Each of 200 encoder scales a year needs its serial number on the glass, at one end of the face that carries the mounting blocks. Taking the outer edge of the last rubber bond pad as datum, flat glass runs on for 14.1 mm, and a metal block overhangs the first 1 mm of it with a 1 mm gap; across the strip, a read head sweeps everything more than 13.5 mm from the glass's back edge. The label must keep off the pad's bond, and stay down when wiped with isopropanol in clean-room air.

Self-adhesive silver polyester film, 0.05 mm thick, leaves room for the number, which is not drawn, and fits easily in the 1 mm gap under the block. The label is 12.5 x 9 mm. It starts 0.3 mm from the pad, so the whole bond stays on glass, and ends 1.3 mm short of the end of the flat. Set 1.7 mm in from the back edge, it reaches 10.7 mm across, clear of the head.

The two outer corners are rounded to 1.5 mm, because a wiping cloth lifts sharp ones. The inner end is cut square: its last 0.7 mm is tucked under the block, where no cloth reaches. At 200 a year a laser cuts the outline from sheet without a die.

The model, in CadQuery:

```python
"""Serial label.

Origin: middle of the adhesive face, 6.55 mm out from the pad's outer edge and 6.2 mm in from the glass's back edge.
+X points to the near end of the glass, +Z away from the glass.
"""

import cadquery as cq

LABEL_W = 9
LABEL_R = 1.5
LABEL_L, LABEL_T = 12.5, 0.05

result = (
    cq.Workplane("XY")
    .box(LABEL_L, LABEL_W, LABEL_T, centered=(True, True, False))
    .edges("|Z and >X")
    .fillet(LABEL_R)
)
```
